Design the mounting end of a small wire guide for a spark-erosion machine. Depths run forward from its rear face.

- Machine spigot: 60° included cone, 8 mm across at 0.3 mm depth and ending at 1 mm; M6 x 0.5 thread from 1.5 to 3.3 mm. The cone centres the guide to a few µm, after monthly refitting too.
- Key: two opposite prongs, 1.9 mm wide, inner faces 10.4 mm apart, entering at least 1 mm; 0.5 N m.
- A plastic body carries the wire's die in front and surrounds this part. It must not turn on it, nor come off under 160 N forward.
- Shared outline: 12.5 mm across for 2 mm, then narrowing at 25° a side.
- No metal beyond 4.5 mm depth, because of sparks.
- Deionised water, mild-acid cleaning.
- 8,000 a year.

The cone must stay true and the key must not chew its slots, so this end is metal. Stainless 303 cuts a clean fine thread; it is passivated against the water.

Ring, lugs and notches are milled on a bar slug. Cone and thread are then turned in one chucking, so they share an axis. The cone keeps a little stock for a finishing cut after the plastic is on. That cut shares a chucking with the boring of the die's seat, so the die is centred too. The part is 3.5 mm long, which gives about four turns of thread and stays short of the spark limit.

Four lugs, each 1.1 mm wide, flank two 2 mm notches with floors 10.2 mm apart. Each prong pushes with 44 N. With only 1 mm of lug depth working, the root sees about 130 MPa, well below yield.

The plastic is moulded round the part. The lugs and a 16-sided ring, 9.6 mm across flats, stop it turning. A groove on each side, 1.2 mm wide and about 0.6 mm deep, holds it on: 160 N over 4.1 mm² is 39 MPa on the plastic.

The part in build123d (millimetres):

```python
"""Core. Its axis is z, its rear face z = 0, and depths run toward -z."""

from math import radians, tan
from build123d import *

GUIDE_D = 12.5
RIM_LENGTH = 2
RIM_CHAMFER = 0.3
FLANK_ANGLE = 25  # a side
CORE_LENGTH = 3.5
RING_FLATS, RING_SIDES = 9.6, 16  # a polygon, and its size across the flats
LUGS_WIDTH = 4.2  # over a pair of lugs
NOTCH_WIDTH = 2
NOTCH_FLOORS = 10.2  # across both notches
MOUTH_CHAMFER = 0.3
CONE_D = 8  # the seat that centres the guide on the machine's spigot
CONE_ANGLE = 30  # a side
CONE_DEPTH = 1.1
LEAD_D = 6.7  # 45 degree lead into the thread
THREAD_D = 6
KEY_DEPTHS, KEY_WIDTH, KEY_FLOORS = (1.1, 2.9), 1.2, 8.4  # each side, a groove that locks the plastic on and a rebate that feeds it
STACK_DEPTH = 4.9
FUNNEL_LENGTH = 1.4
CAP_LENGTH = 1.2
DIE_LENGTH = 1
DIE_DEPTH = STACK_DEPTH + FUNNEL_LENGTH
CAP_DEPTH = DIE_DEPTH + DIE_LENGTH
GUIDE_LENGTH = CAP_DEPTH + CAP_LENGTH


def slope(angle):
    return tan(radians(angle))


def flank_r(depth):
    return GUIDE_D / 2 - (depth - RIM_LENGTH) * slope(FLANK_ANGLE)


CONE_END_R = CONE_D / 2 - (CONE_DEPTH - MOUTH_CHAMFER) * slope(CONE_ANGLE)
LEAD_DEPTH = CONE_DEPTH + (LEAD_D - THREAD_D) / 2


def make_envelope(length=GUIDE_LENGTH):
    """The outside that core and body share: rim, flank and the two key notches."""
    with BuildPart() as envelope:
        with BuildSketch(Plane.XZ):
            Polygon((0, 0), (0, -length), (flank_r(length), -length), (GUIDE_D / 2, -RIM_LENGTH),
                    (GUIDE_D / 2, -RIM_CHAMFER), (GUIDE_D / 2 - RIM_CHAMFER, 0), align=None)
        revolve(axis=Axis.Z)
        with PolarLocations(NOTCH_FLOORS / 2, 2, start_angle=90):
            Box(GUIDE_D, NOTCH_WIDTH, length, align=(Align.MIN, Align.CENTER, Align.MAX), mode=Mode.SUBTRACT)
    return envelope.part


def make_core_outside():
    envelope = make_envelope(CORE_LENGTH)
    with BuildPart() as core:
        with BuildSketch():
            RegularPolygon(RING_FLATS / 2, RING_SIDES, major_radius=False)
            Rectangle(LUGS_WIDTH, GUIDE_D + 1)
        extrude(amount=-CORE_LENGTH)
        add(envelope, mode=Mode.INTERSECT)
        with Locations([(0, 0, -depth) for depth in KEY_DEPTHS]), PolarLocations(KEY_FLOORS / 2, 2):
            Box(RING_FLATS, RING_FLATS, KEY_WIDTH, align=(Align.MIN, Align.CENTER, Align.MAX), mode=Mode.SUBTRACT)
    return core.part


outside = make_core_outside()
with BuildPart() as core:
    add(outside)
    with BuildSketch(Plane.XZ):  # chamfer, cone seat, step, lead and thread
        Polygon((0, 0), (0, -CORE_LENGTH), (THREAD_D / 2, -CORE_LENGTH), (THREAD_D / 2, -LEAD_DEPTH),
                (LEAD_D / 2, -CONE_DEPTH), (CONE_END_R, -CONE_DEPTH), (CONE_D / 2, -MOUTH_CHAMFER),
                (CONE_D / 2 + MOUTH_CHAMFER, 0), align=None)
    revolve(axis=Axis.Z, mode=Mode.SUBTRACT)

result = core.part
```
